A robot vacuum's floating brush housing needs a cover, taken off by hand to clear hair. Datum: robot centre; y forward, x to the right as seen from below, heights above floor.

- Housing: x -91 to 102; inner walls y 32 and -46.6; rim height 8.5, 14.5 in front. Windows: front, x -45.6 and 53.2, height 18; back, x -81 and 93.5, height 10.5. End notches: y -34.1 to -29, height 11.8.
- Rollers: 37 mm at y 13, height 18.5; 29 mm at y -21.5, height 16. Bristles cut back for 5 mm at x -45.6, 3.8, 53.2 (front) and -22.4, 30 (rear). The rear bristles end at x -73 and 82; beyond are 14 mm caps.
- Keep in two 8 mm bearing blocks on their axes, x 99 to 107.
- Soft blade and flap: 8 x 1.5 mm barbed fins, eight at y -40.4, x -67.5 to 78.5; nine at y -6.6, x -79.5 to 90.5.

Room: x -91 to 116, y -51 to 36, from height 3. Sills push with 31 N. 50,000 yearly.

Sills come first. The front is a ramp of 28 degrees, so a sill lifts the head. Keys at both ends and a rib against the housing's back wall take the 31 N, which therefore can't draw the clips.

Two fixed hooks enter the front windows. At the back, two U-shaped latches spring into theirs. A latch leg 2 mm thick bends 0.8 mm over 18.5 mm, a strain of 1.5 x 2 x 0.8 / 18.5² = 0.7 %, which ABS stands repeatedly. The barbs catch with square faces, so a pull alone doesn't free them: a fingertip pushes each latch's free end forward by 1.3 mm, while a 100 mm finger tab at the back lifts the guard.

The shell is 2 mm thick. Ribs 3.4 mm wide cross the openings where the bristles are cut back, and keep rugs and cords out of the rollers. Further ribs at the right end reach up to the bearing blocks and trap them.

Slots take the fins of blade and flap, which are pulled through until their barbs catch, with no glue. In the mould two slides free the hooks.

The model, in build123d:

```python
"""Guard, drawn with the robot on its back: z runs toward the floor, which lies at z = 92, so a height above the floor is 92 - z."""

import math
from build123d import *

WALL = 2.5
THIN = 2
DRAFT, SHUT = 0.6, 3  # degrees: usual draft, and the lean of edges along which the halves of a mould shut on each other
FRONT, REAR = (13, 73.5), (-21.5, 76)  # roller axes, y and z
HEAD_X = (-88.5, 99.5)
HEAD_Y = (-48.5, 34)
HEAD_RIM = 83.5
GUARD_X, GUARD_Z, GUARD_BACK, GUARD_TAB = (-91, 113), 88, -46, (100, -49.8)
RAMP_Y, NOSE_Z, NOSE_RIM = 19, 80.2, 77.5  # the guard's front is a ramp of 28 degrees, on which sills lift the head
FRONT_WINDOW, REAR_WINDOW, RIB_W = (-0.8, 30.5), (-32.2, -10), 3.4
FRONT_RIBS, REAR_RIBS = (-45.6, 3.8, 53.2), (-22.4, 30)
LATCH_X = (-81.2, 93.5)
LATCH_W = 8.4
BLADE_X = (-75.5, 86.5)
FLAP_X = (-87.5, 98.5)
FIN = (8, 1.5)
BLADE_FINS = (8, -40.4)
FLAP_FINS = (9, -6.6)
IDLE_BLOCK = 8
SIDEWAYS = Plane.YZ  # sketch in y and z, extruded along x


def outline(*corners):
    """A polygon of (x, y) or (x, y, radius) corners."""
    points, ends = [Vector(c[0], c[1]) for c in corners], []
    for k, corner in enumerate(corners):
        p = points[k]
        a, b = (points[k - 1] - p).normalized(), (points[(k + 1) % len(points)] - p).normalized()
        r, half = corner[2] if len(corner) > 2 else 0, math.radians(a.get_angle(b)) / 2
        ends.append((p + a * (r / math.tan(half)), p + (a + b).normalized() * (r / math.sin(half) - r), p + b * (r / math.tan(half))) if r else (p, None, p))
    edges = []
    for k, (start, middle, end) in enumerate(ends):
        if middle is not None:
            edges.append(Edge.make_three_point_arc(start, middle, end))
        if (ends[(k + 1) % len(ends)][0] - end).length > 1e-6:
            edges.append(Edge.make_line(end, ends[(k + 1) % len(ends)][0]))
    return upright(Face(Wire(edges)))


def upright(face):
    return face if face.normal_at().Z > 0 else -face


def rect(x0, x1, y0, y1, r=0):
    return outline((x0, y0, r), (x1, y0, r), (x1, y1, r), (x0, y1, r))


def box(at, w, h, r=0):
    return rect(at[0] - w / 2, at[0] + w / 2, at[1] - h / 2, at[1] + h / 2, r)


def prism(sketch, z0, z1, draft=DRAFT, on=Plane.XY):
    """The sketch at z0, extruded to z1 and narrowing that way by the draft."""
    solid = Solid.extrude(Pos(0, 0, z0) * sketch, (0, 0, z1 - z0))
    if draft:
        solid = solid.draft([f for f in solid.faces() if abs(f.normal_at().Z) < 0.01], Plane((0, 0, z0), z_dir=(0, 0, z1 - z0)), draft)
    return on.location * solid


def pad(sketches, z0, z1, draft=DRAFT, on=Plane.XY, mode=Mode.ADD):
    add([prism(s, z0, z1, draft, on) for s in (sketches if isinstance(sketches, list) else [sketches])], mode=mode)


def slab(sketches, z0, z1, on=Plane.XY):
    pad(sketches, z0, z1, 0, on)


def cut(sketches, z0, z1, on=Plane.XY):
    pad(sketches, z0, z1, 0, on, Mode.SUBTRACT)


def trim(sketch, z0, z1, draft=0, on=Plane.XY):
    pad(sketch, z0, z1, draft, on, Mode.INTERSECT)


def cove(r, *picks):
    """Rounds those of the picked edges that are sharp inside corners."""
    sides, corners = {}, []
    for face in faces():
        for edge in face.edges():
            sides.setdefault(edge, []).append(face)
    for edge, both in sides.items():
        if len(both) == 2 and any(pick(edge) for pick in picks):
            a, b = (face.normal_at(edge @ 0.5) for face in both)
            if a.cross(b).dot(edge % 0.5) < -0.5:
                corners.append(edge)
    fillet(corners, r)


MOUTH_Y = -46.6
BARB_Z, HOOK_Z, KEY_NOTCH = 81.4, 73.5, (-34, -29.5, 80.5)  # where the guard's latches, hooks and keys take hold


def head_rim(gap, z):
    """From the housing's rim, which falls toward the front, to the height z."""
    rim, nose = HEAD_RIM + gap, NOSE_RIM + gap
    return outline((-70, rim), (RAMP_Y + 1, rim), (FRONT_WINDOW[1] - 0.5, nose), (70, nose), (70, z), (-70, z))


def ramp(inset, top, r):
    return (HEAD_Y[1] - inset, 70), (HEAD_Y[1] - 0.12 - inset, NOSE_Z - 0.6 * inset, r - inset), (RAMP_Y - inset / 4, top - inset, 4 * r - inset)


def guard_section(inset):
    return outline(*ramp(inset, GUARD_Z, 2.5), (-33, GUARD_Z - inset), (GUARD_BACK + 0.2 + inset, GUARD_Z - 1.5 - inset, 2.2 - inset), (GUARD_BACK + inset, 70))


def cap_section(inset):
    top = GUARD_Z + 0.5
    return outline(*ramp(inset, top, 4), (-22.5, top - inset, 9 - inset), (-28.5, top - 2.1 - inset, 4 + inset),
                   (GUARD_BACK + 0.2 + inset, top - 2.1 - inset, 3 - inset), (GUARD_BACK + inset, 70))


U_BOTTOM, U_LEG, U_ROOT, U_Y, BARB, HOOK_BARB = 60, 2, 2.9, (-46.45, -34.3), 0.85, 1.4  # thin sprung leg, stout fixed one


def latch_gap():
    (back, front), z = U_Y, U_BOTTOM + U_ROOT
    return outline((back + U_LEG - 0.25, GUARD_Z + 1), (back + U_LEG + 1, z, 2.5),
                   (front - U_ROOT - 0.2, z, 2.5), (front - U_ROOT + 0.1, GUARD_Z + 1))


def latch_width(x):
    """A latch narrows toward its bend, since the mould shuts along its sides."""
    return prism(box((x, -40), LATCH_W, 30), GUARD_Z, U_BOTTOM - 1, SHUT)


GUARD_SEAT, GUARD_SKIRT, HOOK_Y = HEAD_RIM + 0.2, NOSE_RIM + 0.2, HEAD_Y[1] - 2.05


def under_guard():
    return prism(head_rim(0.2, 70), -120, 120, 0, SIDEWAYS) & prism(rect(-130, HEAD_X[1] + WALL + 0.4, -80, 80), GUARD_SEAT, 70, -SHUT)


def fin_places(span, row):
    count, y = row
    pitch = (span[1] - span[0] - FIN[0] - 8) / (count - 1)
    return [(sum(span) / 2 + (k - (count - 1) / 2) * pitch, y) for k in range(count)]


seat, skirt, cap = GUARD_SEAT, GUARD_SKIRT, HEAD_X[1]
back, front = U_Y
with BuildPart() as p:
    slab(guard_section(0), GUARD_X[0] - 1, cap, SIDEWAYS)
    add(prism(cap_section(0), cap - 1, GUARD_X[1] + 1, 0, SIDEWAYS) & prism(rect(cap, 130, -60, 60), 70, 95, 0))
    trim(rect(*GUARD_X, -60, 60), skirt, 95, DRAFT)
    cut(guard_section(THIN), HEAD_X[0], cap, SIDEWAYS)
    add(prism(cap_section(THIN), cap, 120, 0, SIDEWAYS) & prism(rect(cap + 2.3, GUARD_X[1] - THIN, -60, 60), skirt - 1, 95), mode=Mode.SUBTRACT)
    cove(0.8, lambda edge: (edge @ 0.5).X > GUARD_X[1] - WALL)
    add(under_guard(), mode=Mode.SUBTRACT)
    # Finger tab
    slab(box((sum(BLADE_X) / 2, GUARD_TAB[1] + 2.7), GUARD_TAB[0], 5.4, 2.5), seat, seat + 1.5)
    # Keys in the housing's ends and a rib on its back wall take the floor's push, so that it can't draw the hooks
    pad([rect(*span, *KEY_NOTCH[:2]) for span in ((GUARD_X[0] + 0.2, HEAD_X[0] - 0.05), (cap + 0.1, cap + 2.1))], seat + 0.5, KEY_NOTCH[2])
    pad(rect(*BLADE_X, MOUTH_Y + 0.2, GUARD_BACK + 1.8), seat + 0.5, seat - 4)
    # Windows between the ribs
    for (y0, y1), ribs in ((FRONT_WINDOW, FRONT_RIBS), (REAR_WINDOW, REAR_RIBS)):
        edges = [HEAD_X[0] + 1 - RIB_W / 2, *ribs, cap - 0.6 + RIB_W / 2]
        cut([rect(a + RIB_W / 2, b - RIB_W / 2, y0, y1, 0.8) for a, b in zip(edges, edges[1:])], skirt + 1, GUARD_Z + 2)
    # Rib that stiffens the bar under the blade, and slots for the fins of blade and flap
    pad(rect(HEAD_X[0] - 1, cap + 1, front - U_ROOT + 0.1, front - 0.4), GUARD_Z - 1, seat)
    cut([box(at, FIN[0] + 0.4, FIN[1] + 0.1) for at in fin_places(BLADE_X, BLADE_FINS) + fin_places(FLAP_X, FLAP_FINS)], seat, GUARD_Z + 1)
    # Ribs that trap the idle blocks
    for y, z in (FRONT, REAR):
        pad(rect(cap + 3.5, GUARD_X[1] - 1, y - 0.9, y + 0.9), GUARD_Z - 0.6, z + IDLE_BLOCK / 2 + 0.1)
        pad(rect(cap + IDLE_BLOCK - 0.4, GUARD_X[1] - 2.6, y - 0.85, y + 0.85), z + 5, z)
    # Front hooks
    y = HOOK_Y
    for x in FRONT_RIBS[::2]:
        hook = outline((y - 1.45, NOSE_Z), (y - 1.3, HOOK_Z - 2.6), (y - 0.2, HOOK_Z - 2.6),
                       (y + HOOK_BARB, HOOK_Z - 0.8), (y + HOOK_BARB, HOOK_Z), (y, HOOK_Z), (y, NOSE_Z))
        add(prism(hook, x - 3, x + 3, 0, SIDEWAYS) & prism(box((x, y), 4.6, 10), NOSE_Z, 70))
    # Two U latches, each with a rib on its fixed leg
    latch = outline((front + 0.1, GUARD_Z - 1), (front - 0.2, U_BOTTOM, 5), (back + 1.4, U_BOTTOM, 4.5),
                    (back + 0.1, BARB_Z - 2.6), (back - BARB - 0.1, BARB_Z - 0.5), (back - BARB - 0.1, BARB_Z),
                    (back, BARB_Z), (back + 0.15, GUARD_Z - 1), (back + 4, GUARD_Z - 1))
    for x in LATCH_X:
        cut(rect(x - LATCH_W / 2 - 1.2, x + LATCH_W / 2 + 1.2, -50, front - U_ROOT), seat - 1, GUARD_Z + 1)
        tongue = prism(latch, x - 6, x + 6, 0, SIDEWAYS) & latch_width(x)
        add(tongue - prism(latch_gap(), x - 6, x + 6, 0, SIDEWAYS))
        pad(box((x, front - U_ROOT - 0.5), 1.5, 3), U_BOTTOM + U_ROOT - 0.5, GUARD_Z - 2.5)

result = p.part
```
